Please draw the plate that ties a wearer's belt and back pad to the frame of a load-carrying exoskeleton. Datum: centre of the belt's four M4 bolts, which stand 90 mm apart across and 64 upright.

Behind it are two 25 mm aluminium tubes, 110 apart. Their front surfaces lean forward by 28° and cross the upright plane of the belt 159 mm above the datum; above that line the plate is welded to them. Below, two 2 mm webs, also 110 apart, meet its rear from 45 mm under the datum to 45 over it. A foam pad, 146 wide and 133 high, is glued to the front of the sloping part, from about 15 mm above the crossing line.

Allow 200 N of push or pull at the belt as the wearer steadies his load. Every gram is on his back. Sweat and rain; 100 a year.

Two planes meeting at 28° ask for one sheet with one bend. I use 5052, which takes a tight bend, welds well and stands up to sweat. It is 1.5 mm thick and 150 wide, laser-cut and bent at about 3 mm inside radius.

The upright part is 209 mm long and the sloping part 160. The load is light: 200 N over four bolts is 50 N each. So I cut three windows, 92 × 125 mm behind the pad and 114 × 89 and 66 × 70 below the bend. They take out nearly half of the sheet.

What remains are strips along the tubes and webs, and bands across at the bend and just above the bolts. All windows have 15 mm corners, and stop at least 12 mm short of the bend so that it stays straight. Between the lowest window and each bolt hole there are at least 11 mm.

The sheet's own four corners are rounded to 10 mm, and every edge is deburred. The sheet ends 12 mm above the pad, where square corners could cut the wearer or his straps.

The part in FreeCAD (millimetres):

```python
"""Back plate. x runs to the rear, y up and z across; the datum between the belt's bolts lies at x = -26 (mid-sheet), y = 5, z = 0."""

import FreeCAD as App
import Part
from FreeCAD import Vector
from math import acos, cos, radians, sin, tan


def polar(r, angle, x=0.0, y=0.0):
    return (x + r * cos(radians(angle)), y + r * sin(radians(angle)))


def four(x, y, cx=0.0, cy=0.0):
    return [(cx + i * x, cy + j * y) for i in (-1, 1) for j in (-1, 1)]


STACK_LEAN, STACK_AT = 28, (53, 70)  # the tubes' lean in degrees, and a point (x, y) on their rear surfaces
HOOP_D = 25


def on_stack(along, up):
    return polar(up, STACK_LEAN + 90, *polar(along, STACK_LEAN, *STACK_AT))


def up_to_x(along, x):
    return (on_stack(along, 0)[0] - x) / sin(radians(STACK_LEAN))


BACK_PLATE = 1.5
BACK_WIDTH = 150
BACK_X = -26
BELT_Z = 5
BACK_A = -HOOP_D - BACK_PLATE / 2
BACK_PATH = [on_stack(BACK_A, 280), (*on_stack(BACK_A, up_to_x(BACK_A, BACK_X)), 4), (BACK_X, -45)]
BELT_BOLTS = four(45, 32, 0, BELT_Z)
CLEARANCE = {2: 2.4, 2.5: 2.9, 3: 3.4, 4: 4.5, 5: 5.5, 6: 6.6, 8: 9, 10: 11}  # ISO 273


def outline(corners):
    """A polygon of (x, y) or (x, y, corner radius)."""
    points, ends, arcs = [Vector(*c[:2]) for c in corners], [], []
    for k, (corner, p) in enumerate(zip(corners, points)):
        if len(corner) < 3:
            ends.append((p, p))
            arcs.append(None)
            continue
        a, b = (points[k - 1] - p).normalize(), (points[(k + 1) % len(points)] - p).normalize()
        half, r = acos(a.dot(b)) / 2, corner[2]
        ends.append((p + a * (r / tan(half)), p + b * (r / tan(half))))
        middle = p + (a + b).normalize() * (r / sin(half) - r)
        arcs.append(Part.Arc(ends[-1][0], middle, ends[-1][1]).toShape())
    edges = []
    for k in range(len(ends)):
        edges.append(Part.LineSegment(ends[k - 1][1], ends[k][0]).toShape())
        if arcs[k]:
            edges.append(arcs[k])
    return Part.Face(Part.Wire(edges))


def beside(path, gap):
    """The corners of a path that runs gap to the left of this one."""
    points, out = [Vector(*c[:2]) for c in path], []
    for k, (corner, p) in enumerate(zip(path, points)):
        a, b = (p - points[k - 1]).normalize(), (points[(k + 1) % len(path)] - p).normalize()
        a, b = (b if k == 0 else a), (a if k == len(path) - 1 else b)
        q = p + Vector(-a.y - b.y, a.x + b.x, 0) * (gap / (1 + a.dot(b)))
        out.append((q.x, q.y, corner[2] - (gap if a.cross(b).z > 0 else -gap)) if len(corner) > 2 else (q.x, q.y))
    return out


def ribbon(path, thickness):
    return outline(beside(path, thickness / 2) + beside(path, -thickness / 2)[::-1])


def patch(x0, x1, y0, y1, r):
    return outline([(x, y, r) for x, y in ((x0, y0), (x1, y0), (x1, y1), (x0, y1))])


def discs(d, points):
    return [Part.Face(Part.Wire(Part.Circle(Vector(x, y, 0), Vector(0, 0, 1), d / 2).toShape())) for x, y in points]


def layer(face, z0, z1, plane=App.Placement()):
    solid = face.translated(Vector(0, 0, z0)).extrude(Vector(0, 0, z1 - z0))
    return solid.transformed(plane.toMatrix())


def strap(path, thickness, width):
    return layer(ribbon(path, thickness), -width / 2, width / 2)


def upright(origin, lean):
    """A plane with x along -z, y up the sheet and its normal to the rear."""
    x_dir, y_dir, z_dir = Vector(0, 0, -1), Vector(*polar(1, lean + 90)), Vector(*polar(1, lean))
    return App.Placement(origin, App.Rotation(x_dir, y_dir, z_dir, "ZXY"))


ON_BACK = upright(Vector(*STACK_AT, 0), STACK_LEAN)
ON_WAIST = upright(Vector(0, 0, 0), 0)
BACK_WINDOW, WAIST_WINDOWS = (-46, 46, 133, 258, 15), [(-57, 57, 60, 149, 15), (-33, 33, -28, 42, 15)]

plate = strap(BACK_PATH, BACK_PLATE, BACK_WIDTH)
plate = plate.makeFillet(10, [e for e in plate.Edges if abs(e.Length - BACK_PLATE) < 0.01])  # the sheet's own corners; deburr every edge
plate = plate.cut(layer(patch(*BACK_WINDOW), BACK_A - 2, BACK_A + 2, ON_BACK))
for face in discs(CLEARANCE[4], BELT_BOLTS) + [patch(*window) for window in WAIST_WINDOWS]:
    plate = plate.cut(layer(face, BACK_X - 2, BACK_X + 2, ON_WAIST))

result = plate
Part.show(result)
```
